The hip stub of a toy robot ends in this outer half of the left thigh, which must turn with it and keep it from sliding out. Measured outward from the thigh's split plane and round the hip axis, the stub's end is a D about 17 mm across, with its flat 0.5 mm below the axis and its end face at 8.5 mm, and it has a hole for a 2.6 mm tapping screw 4 mm above the axis; two motor leads come out under the D and leave through the thigh's bottom. The thigh's inner half holds the stub too, in a round seat that begins 12 mm inward of the split, and two 2.2 mm tapping screws close it onto this half, 7 mm behind and 11 mm ahead of the axis and 17 mm below it. The knee encloses the thigh from 25 mm below the axis, presses on it 10 mm from the plane and sends 5.8 mm bosses through it at 7 mm behind and 31 mm below, and 10.5 mm ahead and 37 mm below; a foot can bring 7.3 N m about the hip axis and 10.9 N m sideways, and the yearly number is 50,000.

Torque goes through the D, so the shell has a matching seat with a 4 mm wall and only 0.02 mm of room a side; more would be felt as a loose leg. The seat runs from the split to the stub's end, about 8 mm, and is the part of this shell to test first at 7.3 N m. The D's edge, 8.5 mm from the axis, presses on the wall under the flat with at least 860 N. A 1.6 mm wall would see 65 MPa of shear on 1.6 x 8.2 mm, and ABS gives way at about 25 MPa; even 4 mm of ABS would see 26 MPa. So the wall is 4 mm thick, under the flat too, and this half is moulded in PA66 with 50% glass.

What decides then is bending at the seat's corner. If the pressure rises evenly from the axis to the D's edge, 1290 N acts 5.7 mm out, on a wall held at both ends, 21 mm apart. The near corner takes 1290 x 4.8 x (16.2 / 21)² = 3,700 N mm, or 170 MPa on a section 8.2 mm long and 4 mm thick, and the pull in the side wall adds some 30 MPa: about 200 MPa, where that material takes some 250 MPa. The sum leaves out the sharpness of the corner, so the test is still needed.

Below that wall the space stays open for the leads: 2.2 mm of the stub's bore is left free, and they are 1 mm thick. The glass wears a mould, so this one is of hardened steel, and the outside may sink a little where the thick wall meets the shell.

The stub's end meets a boss, and one screw from outside draws it tight. Its head sits in a 5.4 mm well and only holds the stub in; the sideways load is taken by this seat and the inner half's as a pair, about 22 mm apart, with some 500 N on each.

The rest is a moulding with 1.8 mm walls, in that same PA66: a rounded outside, a flat tongue 10 mm from the split for the knee to press on, two 6 mm holes that locate it on the knee's bosses, and two cored bosses with spigots for the screws that close the thigh.

The model, in FreeCAD:

```python
"""Left thigh outer, moulded in PA66 with 50% glass."""

import math
import FreeCAD as App
import Part
from FreeCAD import Vector

WALL = 1.8
DRAFT, PIN_DRAFT, SKIN_DRAFT = 1, 0.6, 1.5
FIT, PLAY = 0.1, 0.3  # a side for locating, and between moving faces
SPIGOT = 1
LARGE_WELL, LARGE_BOSS, LARGE_CLEAR = 5.4, 5.4, 2.8  # pan-head tapping screws
SMALL_BOSS, SMALL_PILOT = 4.6, 1.7
LEG_X = 51
STUB_D = 18
STUB_END = 59.5
STUB_FLANGE_X = (8.1, 11.1)
STUB_FLAT = -0.5
STUB_SCREWS = [(0, 4)]
THIGH = [(-16.5, -46, 5), (19, -46, 5), (21, 25, 17), (-16.5, 25, 17)]
THIGH_ROWS = [(0, 0, 0, 0, 0), (5, 0.3, 0.3, 0.1, 1), (10, 1.2, 1.2, 0.4, 6), (13.3, 3, 3, 1.5, 18), (15.5, 8, 8, 6, 42)]
THIGH_SCREWS = [(-7, -17), (11, -17)]
THIGH_TONGUE, THIGH_TONGUE_TOP = 10, -25  # its flat-sided end inside the knee
KNEE_SCREWS = [(-7, -31), (10.5, -37)]
LEAD_HOLE = 5
THIGH_LEAD = 2


def corners(outline):
    """Each corner's point, radius, and the directions that enter and leave it."""
    points = [Vector(x, y, 0) for x, y, _ in outline]
    ways = [(b - a).normalize() for a, b in zip(points, points[1:] + points[:1])]
    return [(p, c[2], ways[k - 1], ways[k]) for k, (p, c) in enumerate(zip(points, outline))]


def grown(outline, by):
    """The outline moved outward."""
    out = []
    for point, radius, a, b in corners(outline):
        moved = point + Vector(a.y + b.y, -a.x - b.x, 0) * (by / (1 + a.dot(b)))
        out.append((moved.x, moved.y, max(radius + by, 0.7)))
    return out


def wire(outline):
    runs = []
    for point, radius, a, b in corners(outline):
        half = math.acos(a.dot(b)) / 2
        lead = radius * math.tan(half)
        middle = point + (b - a).normalize() * (radius / math.cos(half) - radius)
        runs.append((point - a * lead, middle, point + b * lead))
    edges = []
    for (start, middle, end), (after, _, _) in zip(runs, runs[1:] + runs[:1]):
        edges.append(Part.Arc(start, middle, end).toShape())
        edges.append(Part.makeLine(end, after))
    return Part.Wire(edges)


def block(x0, x1, y0, y1, z0, z1, draft=DRAFT):
    """The rectangle at z0, extruded to z1. It narrows by the draft (a negative one widens it)."""
    ends = []
    for z in (z0, z1):
        i = (z - z0) * math.tan(math.radians(draft))
        ends.append(Part.makePolygon([Vector(x0 + i, y0 + i, z), Vector(x1 - i, y0 + i, z), Vector(x1 - i, y1 - i, z),
                                      Vector(x0 + i, y1 - i, z), Vector(x0 + i, y0 + i, z)]))
    return Part.makeLoft(ends, True, True)


def post(at, d, z0, z1, draft=PIN_DRAFT):
    """A round block, d across at z0."""
    base = Vector(at[0], at[1], z0)
    if not draft:
        return Part.makeCylinder(d / 2, z1 - z0, base)
    far = d / 2 - (z1 - z0) * math.tan(math.radians(draft))
    return Part.makeCone(d / 2, far, z1 - z0, base)


def evenly(rows, count):
    """Rows at even steps, on curves that pass through the given ones and never overshoot them."""
    steps = [math.hypot(b[0] - a[0], math.dist(a[1:], b[1:]) / 2) for a, b in zip(rows, rows[1:])]
    rates = [[(v - u) / h for u, v in zip(a, b)] for a, b, h in zip(rows, rows[1:], steps)]
    slopes = [rates[0], *([2 * p * q / (p + q) if p * q > 0 else 0 for p, q in zip(a, b)] for a, b in zip(rates, rates[1:])), [0, *rates[-1][1:]]]
    out = []
    for i in range(count):
        s, k = i * sum(steps) / (count - 1), 0
        while k < len(steps) - 1 and s > steps[k]:
            s, k = s - steps[k], k + 1
        t, h = s / steps[k], steps[k]
        out.append([(1 + 2 * t) * (1 - t) ** 2 * a + t * (1 - t) ** 2 * h * p + t * t * (3 - 2 * t) * b + t * t * (t - 1) * h * q
                    for a, b, p, q in zip(rows[k], rows[k + 1], slopes[k], slopes[k + 1])])
    return out


def faired(rows, count, degree=70):
    """Rows on one smooth curve that follows the given ones, closer together at its ends."""
    poles = evenly(rows, degree + 1)
    spots = [(1 - math.cos(math.pi * k / (count - 1)) + k / (count - 1)) / 3 for k in range(count)]
    return [[sum(math.comb(degree, i) * t ** i * (1 - t) ** (degree - i) * v for i, v in enumerate(column)) for column in zip(*poles)] for t in spots]


def pillow(outline, rows, wall=0, spots=44, levels=13):
    """A sculpted half, lofted from its outline in the parting through rows (height, insets left, right, bottom, top), with draft added.
    With a wall: the room inside it."""
    size, height = wire(outline).optimalBoundingBox(False, False), rows[-1][0]
    table = [(z, *(i + z * math.tan(math.radians(SKIN_DRAFT)) for i in insets)) for z, *insets in evenly(rows, 200)]
    if wall:
        skin = table

        def inner(z, k):
            return max(row[k] + math.sqrt(max(wall ** 2 - (row[0] - z) ** 2, 0)) for row in skin if abs(row[0] - z) <= wall + 1e-6)

        heights = [row[0] * (height - wall + 0.5) / height - 0.5 for row in (*skin[:190:10], skin[-1])]
        table = [(z, *(inner(z, k) for k in range(1, 5))) for z in heights]
    rim = wire(grown(outline, -wall))
    fine, own = rim.discretize(Number=361)[:360], rim.optimalBoundingBox(False, False)
    ways = [b - a for a, b in zip(fine, fine[1:] + fine[:1])]
    run = [0]
    for k in range(360):
        run.append(run[-1] + 1 + 0.7 * math.degrees(ways[k - 1].getAngle(ways[k])))
    picks = sorted({sum(r <= run[-1] * k / spots for r in run) - 1 for k in range(spots)})
    shares = [((fine[k].x - own.XMin) / own.XLength, (fine[k].y - own.YMin) / own.YLength) for k in picks]
    marks, wires = [float(k) for k in (*picks, 360)], []
    cuts = [len(picks) * k // 4 for k in range(5)]
    for z, left, right, low, high in faired(table, levels):
        points = [Vector(size.XMin + left + a * (size.XLength - left - right), size.YMin + low + b * (size.YLength - low - high), z) for a, b in shares]
        whole = Part.BSplineCurve()
        whole.interpolate(Points=points, PeriodicFlag=True, Parameters=marks)
        whole.setNotPeriodic()
        edges = []
        for a, b in zip(cuts, cuts[1:]):
            piece = whole.copy()
            piece.segment(marks[a], marks[b])
            edges.append(piece.toShape())
        wires.append(Part.Wire(edges))
    return Part.makeLoft(wires, True, False, False, 8)


def widening(length, draft=PIN_DRAFT):
    """What a draughted pin or hole gains in diameter."""
    return 2 * length * math.tan(math.radians(draft))


def spigot(at):
    """The end of a boss that stands over the parting."""
    body = Part.makeCylinder(SMALL_BOSS / 2, SPIGOT + 0.5, Vector(at[0], at[1], -SPIGOT))
    return body.makeChamfer(0.3, [e for e in body.Edges if e.BoundBox.ZMax < 0.01 - SPIGOT])


def cored_pilot(at, hollow):
    """A pilot that cores its boss right down to the wall round that hollow."""
    r = SMALL_PILOT / 2
    ceilings = []
    for x, y in ((r, 0), (0, r), (-r, 0), (0, -r)):
        line = Part.makeLine(Vector(at[0] + x, at[1] + y, 0), Vector(at[0] + x, at[1] + y, 40))
        ceilings.append(max(v.Z for v in line.common(hollow).Vertexes))
    return post(at, SMALL_PILOT + 0.08, -SPIGOT - 0.5, min(ceilings))


def keyholes(places, depth):
    """Holes in a wall at that depth, by which the bosses of an enclosing shell locate this one."""
    girth = LARGE_BOSS + 0.1 + widening(depth + 2)
    return [post(at, girth + 2 * FIT, depth / 2, depth + 2, 0) for at in places]


def stub_girth(x):
    """The hip stub's diameter at that distance from the robot's middle."""
    return STUB_D - widening(x - STUB_FLANGE_X[1])


def tongue(wall):
    return block(-30, 30, -60, THIGH_TONGUE_TOP + wall, THIGH_TONGUE - wall, 40, -DRAFT)


def d_seat(by, z0, z1, draft):
    """The hip stub sits in a seat of each half, so that they take a sideways pull at the foot as a pair."""
    return post((0, 0), stub_girth(LEG_X + z0) + 2 * by, z0, z1, draft).common(block(-14, 14, STUB_FLAT - by, 14, z0, z1, draft))


def make_right_thigh_outer():
    end = STUB_END - LEG_X

    outside = pillow(THIGH, THIGH_ROWS, 0, 32).cut(tongue(0))
    outside = outside.fuse([spigot(at) for at in THIGH_SCREWS])
    outside = outside.cut([post(at, LARGE_WELL, end + WALL, 30, -PIN_DRAFT) for at in STUB_SCREWS])

    inside = pillow(THIGH, THIGH_ROWS, WALL, 32)
    holes = [cored_pilot(at, inside) for at in THIGH_SCREWS]
    inside = inside.cut([
        tongue(WALL),
        *[post(at, SMALL_BOSS + 0.1, -2, 70, -PIN_DRAFT) for at in THIGH_SCREWS],
        d_seat(4, PLAY, 20, -PIN_DRAFT).cut(d_seat(0.02, 0, 21, PIN_DRAFT)),  # 4 mm round the D and under its flat, for the hip's torque
        *[post(at, LARGE_WELL + 4.4, end, 20, -PIN_DRAFT) for at in STUB_SCREWS],
    ])
    holes += [post(at, LARGE_CLEAR, end - 1, end + WALL + 0.5, 0) for at in STUB_SCREWS]
    holes += keyholes(KNEE_SCREWS, THIGH_TONGUE)
    holes.append(Part.makeCylinder(LEAD_HOLE / 2, 8, Vector(THIGH_LEAD, -50, 0), Vector(0, 1, 0)))

    return outside.cut([inside, *holes]).removeSplitter()


result = make_right_thigh_outer().mirror(Vector(0, 0, 0), Vector(1, 0, 0))
Part.show(result)
```
